A spraying drone stands on four legs, and hirers land it hard: this front right one must take 625 N upward at its foot. Measured from the mid-plane outward (x), rearward (y) and up from the ground (z), its upper end enters a 32.4 mm bore that runs along y at x = 165, z = 327, with its mouth at y = −88 and an M5 cross bolt at y = −62. The lower end enters a second such bore at x = 223, z = 96, with its mouth at y = −40 and a bolt at y = −5; another leg begins at y = 21. Between them stands a tank with its top at z = 283, whose front corner is cut by the plane through (196, −128, 283), (262, −174, 208) and (176, −262, 210). Depots change bent ones, so it should pull out forward.

Both ends enter round bores along the same direction, so one bent tube can slide in and out with only two bolts. I take 32 × 2 mm 6061, bent in the softer T4 temper and aged to T6 afterwards; the hard temper would risk cracking in the bends.

From the upper bore the tube runs forward and down past the tank's cut corner, turns back at a knee near y = −360, and lies flat on the ground for about 70 mm at x = 286. Then it climbs inward to the lower bore. All five bends share a radius of 71 mm, so one bending die makes them, with at least 50 mm of straight between bends.

The upper bend ends 6.5 mm before the bore's mouth, so only straight tube enters there. The lower one runs 3 mm into its bore, off line by less than the play. If the lower end gave no help, 625 N at 205 mm would put 128 N m on the tube at that mouth, or 96 MPa if all of it were bending. A 0.8 mm chamfer leads each end in.

The model, in FreeCAD:

```python
"""Front right leg. Outward is -x here; y and z are as in the brief."""

import math
import FreeCAD as App
import Part
from FreeCAD import Vector

RAIL_X = 165
LEG_D, LEG_WALL, LEG_BEND, LEG_TOP = 32, 2, 71, 327
SLEEVE_X = 223
SLEEVE_Y = 20
SLEEVE_Z = 96
LEG_LEAD = 0.8
FEET_X = 286
LEG_BOLTS = (-62, 185)
SLEEVE_BOLTS = 25
FRONT_LEG = [(RAIL_X, -30, LEG_TOP), (RAIL_X, -117, LEG_TOP), (234, -390, 148), (FEET_X, -290, LEG_D / 2),
             (FEET_X, -146, LEG_D / 2), (SLEEVE_X, -74, SLEEVE_Z), (SLEEVE_X, SLEEVE_Y - 1, SLEEVE_Z)]


def path(points, radius):
    """Straights through the points, with a tangent arc at each corner."""
    edges, start = [], points[0]
    for before, p, after in zip(points, points[1:], points[2:]):
        a, b = (before - p).normalize(), (after - p).normalize()
        half = a.getAngle(b) / 2
        first = p + a * (radius / math.tan(half))
        middle = p + (a + b).normalize() * (radius / math.sin(half) - radius)
        last = p + b * (radius / math.tan(half))
        edges.append(Part.LineSegment(start, first).toShape())
        edges.append(Part.Arc(first, middle, last).toShape())
        start = last
    edges.append(Part.LineSegment(start, points[-1]).toShape())
    return Part.Wire(edges)


def piped(points, bend, d, bore):
    """A tube along straights and bends."""
    spine = path(points, bend)
    along = points[1] - points[0]
    outer, inner = [
        spine.makePipeShell([Part.Wire([Part.makeCircle(size / 2, points[0], along)])], True, False)
        for size in (d, bore)
    ]
    return outer.cut(inner)


def leg_points(points, side):
    return [Vector(side * x, y, z) for x, y, z in points]


def leg_holes(side):
    spots = [(RAIL_X, LEG_BOLTS[0], LEG_TOP), (SLEEVE_X, SLEEVE_Y - SLEEVE_BOLTS, SLEEVE_Z)]
    return [Part.makeCylinder(5.5 / 2, LEG_D + 2, Vector(side * (x + LEG_D / 2 + 1), y, z), Vector(-side, 0, 0))
            for x, y, z in spots]


side = -1
points = leg_points(FRONT_LEG, side)

leg = piped(points, LEG_BEND, LEG_D, LEG_D - 2 * LEG_WALL)

# Outer rims of the two open ends
rims = [e for e in leg.Edges
        if e.Length > math.pi * (LEG_D - 1)
        and min(e.CenterOfMass.distanceToPoint(end) for end in (points[0], points[-1])) < 0.01]
leg = leg.makeChamfer(LEG_LEAD, rims)

result = leg.cut(leg_holes(side))
Part.show(result)
```
